Propeller vibration spoils a quadcopter's picture, so the camera hangs in a soft piece on each side. The datum is the tilt axis on the camera's side face; x points along the lens, depth outward, in mm.

- A disc holds the piece. It lies from depth 1.0 to 2.5, and a fixed plate begins right behind it, which the piece must not rub.
- The disc's hole runs from x −8.2 to 9.1 and is 11.6 wide. Its back is round, and its front square with 1.5 corners.
- Two M2 screws into the camera at x 3.3, 3 either side of the lens line, with their heads on the piece.
- The camera's side is flat from x −4.6 to 9.0, and does not back the piece beyond that.
- Also to suit: cameras with one M2 screw a side, at x −1.6 to −4.8.
- Washers on the disc's inner face come within 5.8 of the lens line as the camera tilts.
- It passes up to 0.1 N·m when the tilt is set by hand.
- −10 to 40 °C; 3,000 a year.

Silicone stays soft at −10 °C, and 70 Shore A still carries the tilting torque. The torque passes through shape: the plug fills the disc's hole, and its square front cannot turn there.

Between camera and disc lies a flange of 1.2 mm in a 1.0 mm gap. It reaches 0.7 mm past the hole at front and back only. Both lips lie beyond the camera's side, so they are not squeezed against it: the disc bends them back by 0.2 mm, and their spring takes up the rattle. The rear lip starts 3.6 mm behind the camera's flat and is the softer. At the sides the flange is 0.3 mm narrower than the plug, 5.5 mm from the lens line, which keeps it clear of the washers.

The whole piece is 2.4 mm high and ends 0.1 mm short of the disc's outer face, so it does not drag on the fixed plate.

Two 2.1 mm holes take the camera's screws. A slot of 5 × 1.8 mm behind them serves single-screw cameras; the silicone gives enough for an M2 screw. The piece is pressed in a two-part mould that parts at the flange's face, where the outline changes, so both halves pull straight off.

The model, in build123d:

```python
"""Camera insert. z = 0 lies against the camera's side."""

import math
from build123d import *

M2_CLOSE = 2.1
CAGE_X = 13.5
CAGE_T = 4
CAGE_RECESS = 1
CAGE_IN = CAGE_X - CAGE_T / 2
DISC_T = 1.5
DISC_X = CAGE_IN + CAGE_RECESS - DISC_T
OVAL_R, OVAL_FRONT, OVAL_BACK = 5.8, 3.3, -2.4
OVAL_CORNER = 1.5  # the insert's front is square, and keys it in the disc
INSERT_LIP, INSERT_WAIST, INSERT_SQUEEZE = 0.7, 0.3, 0.2  # its flange springs against the disc at both ends, and clears the washers
CAMERA_W = 20
CAMERA_SCREWS = 6


def outline(corners):
    """A face round corners (x, y, r, hollow) in anticlockwise order. A negative r is an inside corner; hollow joins a corner to the next by a concave arc."""
    corners = [(Vector(c[0], c[1]), c[2], c[3] if len(c) > 3 else 0) for c in corners]
    spans = []
    for (a, ra, hollow), (b, rb, _) in zip(corners, corners[1:] + corners[:1]):
        gap, way = (b - a).length, (b - a).normalized()
        out = Vector(way.Y, -way.X)
        if hollow:
            run = ((ra + hollow) ** 2 - (rb + hollow) ** 2 + gap**2) / (2 * gap)
            centre = a + way * run + out * math.sqrt((ra + hollow) ** 2 - run**2)
            na, nb = (centre - a).normalized(), (centre - b).normalized()
            edge = Edge.make_three_point_arc(a + na * ra, centre - (na + nb).normalized() * hollow, b + nb * rb)
        else:
            lean = (ra - rb) / gap
            na = nb = way * lean + out * math.sqrt(1 - lean**2)
            edge = Edge.make_line(a + na * ra, b + nb * rb)
        spans.append((edge, na, nb))
    edges = []
    for (centre, r, _), (_, _, enter), (edge, leave, _) in zip(corners, spans[-1:] + spans, spans):
        if r:
            edges.append(Edge.make_tangent_arc(centre + enter * r, Vector(-enter.Y, enter.X), centre + leave * r))
        edges.append(edge)
    return Face(Wire(edges))


def oval(longer=0, narrower=0):
    """The insert's outline; x points along the lens."""
    x, y = OVAL_FRONT + OVAL_R + longer - OVAL_CORNER, OVAL_R - narrower - OVAL_CORNER
    return outline([(x, -y, OVAL_CORNER), (x, y, OVAL_CORNER), (OVAL_BACK - longer - narrower, 0, OVAL_R - narrower)])


INSERT_FLANGE = DISC_X - CAMERA_W / 2 + INSERT_SQUEEZE
INSERT_H = DISC_X + DISC_T - CAMERA_W / 2 - 0.1

with BuildPart() as insert:
    extrude(oval(INSERT_LIP, INSERT_WAIST), amount=INSERT_FLANGE, dir=(0, 0, 1))
    extrude(oval().moved(Pos(Z=INSERT_FLANGE)), amount=INSERT_H - INSERT_FLANGE, dir=(0, 0, 1))
    with Locations((OVAL_FRONT, CAMERA_SCREWS / 2), (OVAL_FRONT, -CAMERA_SCREWS / 2)):
        Hole(M2_CLOSE / 2)
    with BuildSketch(), Locations((-3.2, 0)):
        SlotOverall(5, 1.8)  # for cameras with one screw a side
    extrude(amount=INSERT_H, mode=Mode.SUBTRACT)

result = insert.part
```
